- Middle upright of a three-phase core. Its flux, 15.0 mWb peak at 60 Hz, divides left and right into the yokes; keep it at 1.5 T or less.
- Datum: the leg's centre.
- The yokes' window edges lie 190 mm above and below. Each yoke is 90 mm high, 120 mm deep and has a 90° V notch on the leg's axis, 40 and 50 mm deep in alternate pairs of sheets. Where the lower notch is shallow the upper one is deep.
- A coil with a bore of 94 x 132 mm comes down over the leg before the upper yoke is laced in. Wedges take 6 mm of the bore at front and rear.
- Varnish dip and bake follow assembly.
- One per transformer, so 1,500 a year.

Flux from this leg must turn both ways, so each end is a symmetrical 90° point. Its two 45° faces each feed one half of the yoke. A square end would send the flux across the grain of the yoke sheets, where grain-oriented steel conducts it poorly.

The sheets are 90 mm wide, 380 mm along the edges and 470 mm from tip to tip, stacked to 120 mm. That fills the bore apart from the wedges and 2 mm a side. At 95% steel it gives 0.0150 / (0.090 x 0.120 x 0.95) = 1.46 T.

To suit the alternating notches, identical sheets sit in pairs, 5 mm high and 5 mm low by turns. Every gap is then bridged by steel in the next pair, over a 10 mm lap.

The strips are sheared and stacked, and varnish later holds them together. No bolt passes through, which would take width from the flux.

The model, in CadQuery:

```python
"""Centre leg."""

import cadquery as cq

LEG = 90
STACK = 120
WINDOW_H = 380
LAP, PACKETS = 10, 15  # the legs' sheets lie high and low by turns, so that every mitre is lapped


def laminations(sheet):
    """sheet(s) is the outline in a packet whose legs lie s high."""
    stack = cq.Workplane("XZ")  # the laps change every two sheets, drawn as thicker packets
    for k in range(PACKETS):
        packet = (
            cq.Workplane("XZ")
            .workplane(offset=k * STACK / PACKETS - STACK / 2)
            .polyline(sheet((-1) ** k * LAP / 2))
            .close()
            .extrude(STACK / PACKETS)
        )
        stack = stack.union(packet)
    return stack


x, z = LEG / 2, WINDOW_H / 2

result = laminations(lambda s: [(-x, s - z), (0, s - z - x), (x, s - z), (x, s + z), (0, s + z + x), (-x, s + z)])
```
